- Stops a loosely fitting caliper pin from rattling in its bore.
- Pin: 9.6 mm in diameter, with a neck 7 mm in diameter and 12 mm long near its tip. The bush goes on over the tip.
- Bore: 10 mm, blind, entered through a 118° cone.
- Motion: slides up to 11 mm in the bore with the pin.
- Air and silicone grease must get past it in both directions.
- Surroundings: hot brake, up to 150 °C.
- 100,000 a year.

A rubber sleeve that fills the gap between neck and bore does the job. It is pressed in EPDM, which stands the heat and the silicone grease.

The free bore is 6.7 mm, so the bush grips the 7 mm neck. It is 10.3 mm outside. On the neck that grows to about √(10.3² - 6.7² + 7²) = 10.5 mm, and the 10 mm bore squeezes it by about 0.25 mm all round.

At 11 mm long it leaves 1 mm of the neck free for the rubber to spread. Both ends taper by 0.5 mm over 1 mm, to enter the bore's cone. Six flutes, 1 mm deep with a radius of 1.5 mm, let air and grease through, even in a hot brake. The squeeze displaces π/4 × ((10.3² - 6.7²) - (10² - 7²)) = 8.0 mm² of the rubber's section. At 150 °C the 36.7 mm² of rubber between the flutes and the neck swells by some 6%, which takes another 2.2 mm². The flutes have room for 11.3 mm², so they stay open, and they leave 0.8 mm of wall beneath them. Flutes 0.7 mm deep with a radius of 1 mm would have room for only about 5.5 mm². The rest would have to spread along the neck, and the hot rubber would fill it.

The model, in CadQuery:

```python
"""Damping bush. Drawn at its free size: stretched onto the pin's neck, and squeezed by the bore."""

import cadquery as cq

BUSH_D, BUSH_BORE, BUSH_L, FLUTES, FLUTE_R, FLUTE_DEEP = 10.3, 6.7, 11, 6, 1.5, 1

r = BUSH_D / 2
bush = (
    cq.Workplane("XZ")
    .polyline([(BUSH_BORE / 2, 0), (r - 0.5, 0), (r, 1), (r, BUSH_L - 1), (r - 0.5, BUSH_L), (BUSH_BORE / 2, BUSH_L)])
    .close()
    .revolve(360, (0, 0, 0), (0, 1, 0))
)
flutes = (  # they let air and grease past, with room for the squeezed rubber when hot
    cq.Workplane("XY")
    .polarArray(r - FLUTE_DEEP + FLUTE_R, 0, 360, FLUTES)
    .circle(FLUTE_R)
    .extrude(BUSH_L)
)

result = bush.cut(flutes)
```
